- Job: the floor of a spraying drone's electronics bay. It ties four arms to the landing gear.
- Datum: plate centre, x right, y to the rear.
- Above: four arm roots on the diagonals, each with M4 threads 99 and 178 mm from the centre, 16.5 mm either side of the diagonal.
- Below: four leg sockets with M4 threads at (±114.4, ±72) and (±132.4, ±72).
- Circuit board on M3 self-clinching standoffs at (±55, ±18).
- Leads pass through grommets made for 12 mm holes in 2 mm panels, at (-76, -126), (-58, -126), (54, -106), (36, -126) and (48, 126).
- Load: each arm pulls outward with 1.5 kN at full thrust; each leg pushes up with 200 N on landing and tilts its socket with up to 32 N m.
- Room: inside a canopy 309 mm square, its corners cut 198 mm from the centre.
- Pesticide mist; 120 a year.

Everything bolts to one plane, so a flat plate does the job. It is laser-cut from 1.9 mm 6061-T6 and anodised against the spray. At 120 a year this needs no tool, and all but the standoffs' holes are finished in one cut.

The arm's pull is well within this sheet. Four screws share 1.5 kN, so each hole bears 375 / (4 × 1.9) = 49 MPa. Across a 44 mm strip with two 4.5 mm holes, the tension is 1500 / (35 × 1.9) = 23 MPa. The sheet also suits the grommets' 2 mm groove. Whether it stands the sockets' tilting on landing must be tested.

The outline is a 307 mm square with corners cut square to the arms at 196.5 mm, which leaves about 1 mm to the canopy's sides. Corners are rounded to 8 mm.

Arm and leg screws get 4.5 mm clearance holes. The standoffs' 4.2 mm holes are reamed after cutting, because a clinched fit needs a truer hole. Grommet holes are 12.1 mm.

The part in CadQuery (millimetres):

```python
"""Lower plate."""

import math
import cadquery as cq

SHEET = 1.9
M4_CLEAR = 4.5
ARM_Z = 474
ARM_TURNS = (225, 315, 45, 135)  # near left, near right, far right, far left
SIDES = (1, -1)
SEAT_FROM = 93
SEAT_L = 91
SEAT_H = 23
SEAT_RING = 12
SEAT_SCREW = 16.5
SEAT_ZS = (SEAT_RING / 2, SEAT_L - SEAT_RING / 2)
LOWER_Z = ARM_Z - SEAT_H - SHEET
LOWER_PLATE = (153.5, 153.5, 196.5)  # half width, half length, reach of the cut corners
GROMMET_GROOVE = 12
GROMMET_HOLE = GROMMET_GROOVE + 0.1
GROMMETS = dict(plus=(-76, -126), minus=(-58, -126), pump=(54, -106), antenna=(36, -126), radio=(48, 126))  # each is closed round its leads with silicone
BOARD_SCREW = (55, 18)
SKID_X = 272
SKID_Z = 16
LEG_Y, SPLAY = 72, 20
LEG_REACH = (LOWER_Z - SKID_Z) / math.cos(math.radians(SPLAY))  # along the leg, from the skid to the plate
CUP_EAR = 18


def octagon_corners(size):
    """A rectangle whose corners are cut square to the arms."""
    x, y, reach = size
    a, b = reach * math.sqrt(2) - x, reach * math.sqrt(2) - y
    return (x, -a), (x, a), (b, y), (-b, y), (-x, a), (-x, -a), (-b, -y), (b, -y)


def on_arm(turn, r, side=0):
    """The plan position at radius r along an arm, and so far to its left."""
    c, s = math.cos(math.radians(turn)), math.sin(math.radians(turn))
    return r * c - side * s, r * s + side * c


def corners(x, y):
    return [(sx * x, sy * y) for sx in SIDES for sy in SIDES]


SEAT_HOLES = [on_arm(turn, SEAT_FROM + z, side * SEAT_SCREW) for turn in ARM_TURNS for z in SEAT_ZS for side in SIDES]
CUP_X = SKID_X - LEG_REACH * math.sin(math.radians(SPLAY))
CUP_HOLES = corners(CUP_X, LEG_Y) + corners(CUP_X + CUP_EAR, LEG_Y)
M3_POST_D = 4.2

plate = cq.Workplane("XY").polyline(octagon_corners(LOWER_PLATE)).close().extrude(SHEET).edges("|Z").fillet(8)
for places, d in ((SEAT_HOLES + CUP_HOLES, M4_CLEAR), (corners(*BOARD_SCREW), M3_POST_D), (list(GROMMETS.values()), GROMMET_HOLE)):
    plate = plate.faces(">Z").workplane(origin=(0, 0, SHEET)).pushPoints(places).hole(d)

result = plate
```
